A toy quadcopter of 133 g stands on two of these, one on each side, with its camera hanging between them. Each plugs into two sockets under the arms, 43.5 mm outboard of the craft's centre and 87 mm apart fore and aft, whose mouths must stand 68 mm above the floor. A socket is 8 mm deep and 4.1 mm across near its mouth, narrowing evenly to 3.9 mm at its inner end, round on its outboard side and square inboard, with free space above its inner end; the collar round its mouth is 7 mm wide. The buyer pushes the part in by hand without tools. The craft may fall 1 m onto a hard floor, 1.3 J, and land on one side; the part should then bend or come out, not break. 200,000 are needed a year.

Polypropylene bends a long way without breaking, so it suits legs that take the falls. One moulded hoop makes both legs and the runner.

The hoop is 112 mm long and leans outward by 8 degrees, which sets the runner about 9 mm outboard of the sockets and widens the stance. Its section is a flat ellipse, 7.2 x 2.2 mm. That alone would be limp sideways, so each leg has a rib on its inboard side, which stands 2.7 mm proud at the top, where bending is greatest, and 0.8 mm lower down.

Each leg ends in a collar and a 4 mm peg, shaped round and square like the socket, so the hoop can only go in leaning outward. A 1.2 mm slit lets the peg's halves close as it is pushed in; barbs of 0.45 mm then spring out beyond the socket. Their undersides are ramps, so a firm pull frees the skid. The 1 m fall remains to be tested.

The model, in FreeCAD:

```python
"""Skid. Built about the middle between its two collars; it leans out toward +x."""

import FreeCAD as App
import Part
from FreeCAD import Vector
from math import cos, hypot, radians, sin, tan

SEAM = 77  # height of the seam of the craft's shells above the floor; SKID_SEAT, the sockets' mouths, counts from it
DRAFT = 0.7  # on the pegs
PLAY = 0.1
SKID_L, SKID_W, SKID_CORNER, SKID_LEGS = 112, 7.2, 7, 87
SKID_T, SKID_SPLAY, SKID_SEAT = 2.2, 8, -9
SKID_RIB, SKID_RIB_W = (3.8, 1.9), (2.1, 1.2)  # inboard on each leg: height at its top and at its foot, width at root and crest
SKID_PEG_D, SKID_PEG_L, SKID_COLLAR, SKID_SLIT, SKID_BARB, SKID_RAMP = 4, 8, 7, 1.2, 0.45, 55


def lean(height, angle=DRAFT):
    return abs(height) * tan(radians(angle))


def turned(*points):
    """A solid of revolution from the corners (x, z) of its section."""
    corners = [Vector(x, 0, z) for x, z in points]
    return Part.Face(Part.makePolygon(corners + corners[:1])).revolve(Vector(0, 0, 0), Vector(0, 0, 1), 360)


def rounded_polyline(points, radii):
    """The edges of an open polyline through the points (x, y), with a radius for each inner corner."""
    points = [Vector(x, y, 0) for x, y in points]
    edges, start = [], points[0]
    for before, corner, after, radius in zip(points, points[1:], points[2:], radii):
        back, ahead = (before - corner).normalize(), (after - corner).normalize()
        half = back.getAngle(ahead) / 2
        inward = (back + ahead).normalize()
        first = corner + back * (radius / tan(half))
        last = corner + ahead * (radius / tan(half))
        middle = corner + inward * (radius / sin(half) - radius)
        edges.append(Part.LineSegment(start, first).toShape())
        edges.append(Part.Arc(first, middle, last).toShape())
        start = last
    edges.append(Part.LineSegment(start, points[-1]).toShape())
    return edges


def keyed(d):
    """A skid's peg in plan: round outboard and square inboard, so that it fits one way only."""
    arc = Part.Arc(Vector(0, -d / 2, 0), Vector(d / 2, 0, 0), Vector(0, d / 2, 0)).toShape()
    radius = (d - SKID_PEG_D) / 2 + 0.7
    square = rounded_polyline([(0, d / 2), (-d / 2, d / 2), (-d / 2, -d / 2), (0, -d / 2)], (radius, radius))
    return Part.Wire([arc] + square)


def skid_plane():
    """The plane of a skid's hoop: x along the runner, y up the legs."""
    c, s = cos(radians(SKID_SPLAY)), sin(radians(SKID_SPLAY))
    return App.Placement(Vector(0, 0, -1.5), App.Rotation(Vector(0, 1, 0), Vector(-s, 0, c), Vector(c, 0, s), "ZXY"))


def skid_peg():
    """A collar and a slit peg; its two barbs spring out behind the socket, and their ramps let go at a firm pull."""
    collar, neck, top = SKID_COLLAR / 2 + 0.4, SKID_PEG_D / 2 - lean(SKID_PEG_L), SKID_PEG_L
    barb = turned((0, top), (neck - SKID_BARB, top), (neck, top + SKID_BARB / tan(radians(SKID_RAMP))), (neck, top + 0.8), (neck - 0.75, top + 2.4), (0, top + 2.4))
    peg = turned((0, -2.6), (2.6, -2.6), (collar, -1.6), (collar, 0), (0, 0)).rotated(Vector(0, 0, 0), Vector(0, 0, 1), 30)
    shank = Part.makeLoft([keyed(SKID_PEG_D), keyed(2 * neck).translated(Vector(0, 0, top))], True, True)
    barbs = [barb.translated(Vector(0, y, 0)) for y in (0.01 - SKID_BARB, SKID_BARB - 0.01)]
    peg = peg.multiFuse([shank] + barbs)
    slit = Part.makeBox(2 * collar, SKID_SLIT, 2 * top, Vector(-collar, -SKID_SLIT / 2, 1))
    bottom = [e for e in slit.Edges if e.CenterOfMass.z < 1.01 and e.Length > 2 * SKID_SLIT]
    slit = slit.makeFillet(SKID_SLIT / 2 - 0.05, bottom)
    return peg.cut(slit).removeSplitter()


plane, splay = skid_plane(), radians(SKID_SPLAY)
height = SEAM + SKID_SEAT + plane.Base.z
drop = (height - hypot(SKID_W * cos(splay), SKID_T * sin(splay)) / 2) / cos(splay)
foot, top = (SKID_L - SKID_W) / 2, SKID_LEGS / 2
corners = [(top, 0.6), (top, -3.5), (foot - 3, -17), (foot, -drop)]
path = Part.Wire(rounded_polyline([(-x, y) for x, y in corners] + corners[::-1], (9, 24, SKID_CORNER, SKID_CORNER, 24, 9)))
start, (high, low), (root, crest) = Vector(-top, 0.6, 0), SKID_RIB, SKID_RIB_W
section = Part.Wire([Part.Ellipse(start + Vector(SKID_W / 2, 0, 0), start + Vector(0, 0, SKID_T / 2), start).toShape()])
rib_points = [(-root / 2, 0), (-crest / 2, -high), (crest / 2, -high), (root / 2, 0), (-root / 2, 0)]
rib_section = Part.makePolygon([start + Vector(x, 0, z) for x, z in rib_points])

# the ribs are highest under the collars, and run out above the runner
taper_points = [(1, 0.5), (1, -high - PLAY), (-6, -high - PLAY), (12 - drop, -low), (4 - drop, -0.2), (4 - drop, 0.5), (1, 0.5)]
taper = Part.Face(Part.makePolygon([Vector(-SKID_L, y, z) for y, z in taper_points])).extrude(Vector(2 * SKID_L, 0, 0))

hoop, ribs = (path.makePipeShell([s], True, False, 1) for s in (section, rib_section))
legs = ribs.common(taper).Solids
skid = hoop.transformed(plane.toMatrix())
peg = skid_peg()
skid = skid.multiFuse(
    [leg.transformed(plane.toMatrix()) for leg in legs]
    + [peg.translated(Vector(0, y, 0)) for y in (-SKID_LEGS / 2, SKID_LEGS / 2)]
)

result = skid.removeSplitter()
Part.show(result)
```
